- One of four equal sections that carry a motor's magnets and return their flux.
- Datum: shaft axis.
- Shaft seat: 30.021 to 30.030 mm. An 8 mm wide key stands up to 18 mm from the axis, midway under one magnet.
- Eight magnets, 45° apart, each 16.5 mm wide and 24.2 mm long. Their flat backs lie 22 mm from the axis on a film of glue, and each is set straight down into place.
- Four sections fill 98 mm of shaft, with no gap between them.
- Share of the peak torque: 10 N m.
- Overspeed 6000 rpm; a band round the magnets holds them outward.
- Rotor at about 100 °C.
- 6,000 a year.

The section is constant from end to end, and 6,000 a year repay a powder tool. So the core is pressed and sintered with its eight seats, ribs and keyway, and only the bore is ground.

Each seat lies 22 mm from the axis between ribs 0.8 mm high, with 0.06 mm beside the magnet. The ribs place the magnets while the glue sets. The glue's own load is small: 10 N m / 0.022 m / 8 = 57 N on about 400 mm².

The 30 mm H6 bore is shrunk onto the seat by 0.008 to 0.03 mm to carry the torque. The keyway sets the angle, and stops the core should a loose pairing slip. It is 8.1 mm wide and reaches 18.3 mm from the axis, so it clears the key as sintered.

Both ends have the same lead-in, with a 0.15 mm land for the punch. Either end can go on first.

The model, in CadQuery:

```python
"""Rotor core."""

import math
import cadquery as cq

LEAD_IN = 0.5
POLES = 8
MAGNET_W = 16.5
CORE_FLATS = 44
CORE_LEN = 24.5
CORE_BORE = 30
RIB_H, RIB_PLAY, CORE_R, PUNCH_LAND = 0.8, 0.06, 0.3, 0.15  # ribs between the magnets' seats
KEY_W = 8
HUB_KEYWAY = 3.3
KEY_PLAY = 0.1  # of a core's keyway, which stays as sintered and slides over its key


def polar(radius, degrees):
    return radius * math.cos(math.radians(degrees)), radius * math.sin(math.radians(degrees))


def turn(point, degrees):
    return polar(math.hypot(*point), math.degrees(math.atan2(point[1], point[0])) + degrees)


def inside(bore):
    """A solid of revolution about Z that fills a bore of corners (radius, z)."""
    return (
        cq.Workplane("XZ")
        .polyline([(0, bore[0][1]), *bore, (0, bore[-1][1])])
        .close()
        .revolve(360, (0, 0), (0, 1))
    )


def core_blank():
    """Eight flat seats between low ribs."""
    seat, half = CORE_FLATS / 2, MAGNET_W / 2 + RIB_PLAY
    pole = [(seat + RIB_H, -half), (seat, -half), (seat, half), (seat + RIB_H, half)]
    rib_from = math.hypot(seat + RIB_H / 2, half)
    return (
        cq.Workplane("XY")
        .polyline([turn(p, 360 / POLES * k) for k in range(POLES) for p in pole])
        .close()
        .extrude(CORE_LEN)
        .edges("|Z")
        .filter(lambda e: math.hypot(e.Center().x, e.Center().y) > rib_from)
        .fillet(CORE_R)
    )


def core_hole(bore):
    depth = CORE_BORE / 2 + HUB_KEYWAY
    keyway = (
        cq.Workplane("XY")
        .center(depth / 2, 0)
        .rect(depth, KEY_W + KEY_PLAY)
        .extrude(CORE_LEN)
        .edges("|Z")
        .fillet(CORE_R)
    )
    return cq.Workplane("XY").circle(bore / 2).extrude(CORE_LEN).union(keyway)


land = CORE_BORE / 2 + PUNCH_LAND
core = core_blank().cut(core_hole(CORE_BORE))
for z, way in ((0, 1), (CORE_LEN, -1)):
    core = core.cut(inside([(land + LEAD_IN, z), (land, z + way * LEAD_IN)]))

result = core
```
